Behind a robot's elbow, the wrist's leads are unplugged for service. A removable cover closes this space to IP54.

- Datum: the elbow's axis, y sideways, z up. Depths are from the elbow's flat rear face.
- That face lies within y -78 to 130 and z 66 to 229, with sloping corners. A nitrile gasket on it is squeezed to 0.8 mm.
- M4 threads at (y, z): (-68, 138), (-41, 219), (36, 219), (110, 216), (121, 138), (103, 78), (32, 77), (-41, 76).
- Plugs and looped leads reach 58 mm behind the face, between z 100 and 190.
- Two leads, 11.5 and 5.5 mm thick, leave backward through a split frame 72 × 58 mm, with a 44 × 36 mm window and M4 screws on 60 × 40.
- The cover swings with the arm, so it should be light and not snag.
- 300 a year.

The leads' loops set the depth. They reach 58 mm back, so I make the cover 72 mm deep with an end wall of 6, which leaves about 9 mm behind them.

A tapered shell of this size suits a sand casting in A356 on one core. The side walls are 4.4 mm as far as the bend at 32 mm, and grow to about 6 at the end. The steep top is thinnest at the bend, with 3.1 mm, which is near the least that A356 fills in sand, and grows to 8. The end is 6 mm, because the frame's M4 screws are tapped into it. The sides lean in gently to 32 mm and then more steeply, which saves weight, releases the pattern and leaves no corner to snag. The frame sits on the flat end at y = 60, z = 116, with its long side level.

An outside flange would stick out beyond the elbow. Instead each screw has a notch in the shell that runs down to 10 mm from the sealing face, with a boss inside to keep the wall closed round it. The M4 screws stay short, and a key reaches them straight from behind. Only the sealing face and the window are milled, and the cover's screw holes are drilled in a jig.

The part in CadQuery (millimetres):

```python
"""Elbow rear cover. y and z are the brief's; x points forward from the cover's sealing face, which lies 0.8 mm behind the elbow's."""

import math
import cadquery as cq

ELBOW_RISE = 145
STOCK, DRAFT = 3, 1.5  # on the machined faces of castings; degrees
CLEARANCE = {3: 3.4, 4: 4.5, 5: 5.5, 6: 6.6, 8: 9, 10: 11, 12: 13.5, 16: 17.5}
ELBOW_PARTING = -40
ELBOW_SECTION = [(-78, 105, 12), (-47, 66.2, 8), (ELBOW_PARTING, 66, 0), (108, 69, 10), (130, 104, 10), (130, 200, 10), (114, 226, 8), (ELBOW_PARTING, 229, 0), (-47, 228.8, 8), (-78, 172, 12)]  # y, z, radius
CAP_DEPTH, CAP_WALL = 72, 4
CAP_ENTRY = (60, 116)  # y, z of the frame's middle, where the two leads leave
ENTRY_WINDOW = (44, 36)
ENTRY_SCREWS = (60, 40)


def front(x, y=0, z=0):
    return cq.Workplane("YZ", origin=(x, y, z))


def bearing_of(x, y):
    return math.degrees(math.atan2(y, x))


def grid(w, h, x=0, y=0):
    return [(x - w / 2, y - h / 2), (x + w / 2, y - h / 2), (x + w / 2, y + h / 2), (x - w / 2, y + h / 2)]


def oblong(w, h, r, x=0, y=0):
    return [(u, v, r) for u, v in grid(w, h, x, y)]


def turned(corners, angle, x=0, y=0):
    c, s = math.cos(math.radians(angle)), math.sin(math.radians(angle))
    return [(x + p[0] * c - p[1] * s, y + p[0] * s + p[1] * c, *p[2:]) for p in corners]


def bends(corners):
    """For each corner of a convex anticlockwise outline: the corner, the way in, the way out and the radius."""
    points = [cq.Vector(x, y) for x, y, _ in corners]
    for k, p in enumerate(points):
        a, b = (p - points[k - 1]).normalized(), (points[(k + 1) % len(points)] - p).normalized()
        yield p, a, b, corners[k][2]


def inset(corners, d, least=0):
    """The outline moved inward by d; no round corner gets tighter than least."""
    moved = []
    for p, a, b, r in bends(corners):
        q = p + cq.Vector(-(a.y + b.y), a.x + b.x) * (d / (1 + a.dot(b)))
        moved.append((q.x, q.y, max(r - d, least)))
    return moved


def arcs(corners):
    """For each corner: where its arc starts, its middle and its end."""
    for p, a, b, r in bends(corners):
        run = r * math.tan(math.acos(a.dot(b)) / 2)
        centre = p - a * run + cq.Vector(-a.y, a.x) * r
        yield p - a * run, centre + (p - centre).normalized() * r, p + b * run


def outline(x, corners):
    """The closed outline with its round corners, drawn at x."""
    parts = list(arcs(corners))
    wire = front(x).moveTo(parts[0][0].x, parts[0][0].y)
    for k, (start, middle, end) in enumerate(parts):
        if k:
            wire = wire.lineTo(start.x, start.y)
        wire = wire.threePointArc(middle, end)
    return wire.close()


def lofted(rows):
    """A ruled loft through outlines, each given as x and corners."""
    return cq.Workplane(obj=cq.Solid.makeLoft([outline(x, corners).val() for x, corners in rows], True))


CAP_OUTLINE = [c for c in ELBOW_SECTION if c[2]]
CAP_POINTS = [(-68, 138), (-41, 219), (36, 219), (110, 216), (121, 138), (103, 78), (32, 77), (-41, 76)]  # y, z
CAP_RIM = inset(CAP_OUTLINE, 4, 7)
CAP_END = [(-68, 112, 10), (-38, 76, 8), (102, 78, 8), (119, 106, 8), (119, 160, 8), (100, 182, 8), (-48, 182, 8), (-68, 160, 10)]
CAP_KNEE = inset(CAP_OUTLINE, 6, 7)
CAP_SCREW_X = -10


def rear_cover_room():
    room = lofted([
        (STOCK, inset(CAP_RIM, CAP_WALL * 1.1, 4)),
        (-32, inset(CAP_KNEE, CAP_WALL * 1.1, 4)),
        (-CAP_DEPTH + CAP_WALL + 2, inset(CAP_END, CAP_WALL * 1.4, 4)),
    ])
    for y, z in CAP_POINTS:  # a boss inside at each screw
        boss = (
            cq.Workplane("XY", origin=(0, y, z))
            .polyline([(STOCK, 0), (STOCK, 10.5), (-CAP_DEPTH, 13), (-CAP_DEPTH, 0)])
            .close()
            .revolve(360, (0, 0), (1, 0))
        )
        room = room.cut(boss)
    return room


def rear_cover_body():
    cap = lofted([(STOCK, CAP_RIM), (-32, CAP_KNEE), (-CAP_DEPTH, CAP_END)])
    height = CAP_DEPTH + 1 + CAP_SCREW_X
    for y, z in CAP_POINTS:  # a notch outside at each screw
        angle = bearing_of(y - 26, z - ELBOW_RISE)
        corners = turned(oblong(40, 15, 7.4, 12.5), angle, y, z)
        floor = inset(corners, height * math.tan(math.radians(DRAFT)), 1)
        cap = cap.cut(lofted([(-CAP_DEPTH - 1, corners), (CAP_SCREW_X, floor)]))
    return cap


cap = rear_cover_body().cut(rear_cover_room())

# sealing face
cap = cap.cut(outline(0, inset(CAP_RIM, -8)).extrude(STOCK))

# screw holes
cap = cap.cut(front(CAP_SCREW_X).pushPoints(CAP_POINTS).circle(CLEARANCE[4] / 2).extrude(-CAP_SCREW_X + 0.5))

# cable window and entry frame screws
cap = cap.cut(front(-CAP_DEPTH, *CAP_ENTRY).rect(*ENTRY_WINDOW).extrude(CAP_WALL + 3).edges("|X").fillet(6.1))
cap = cap.cut(front(-CAP_DEPTH, *CAP_ENTRY).pushPoints(grid(*ENTRY_SCREWS)).circle(4 / 2).extrude(CAP_WALL + 3 + 0.5))

result = cap
```
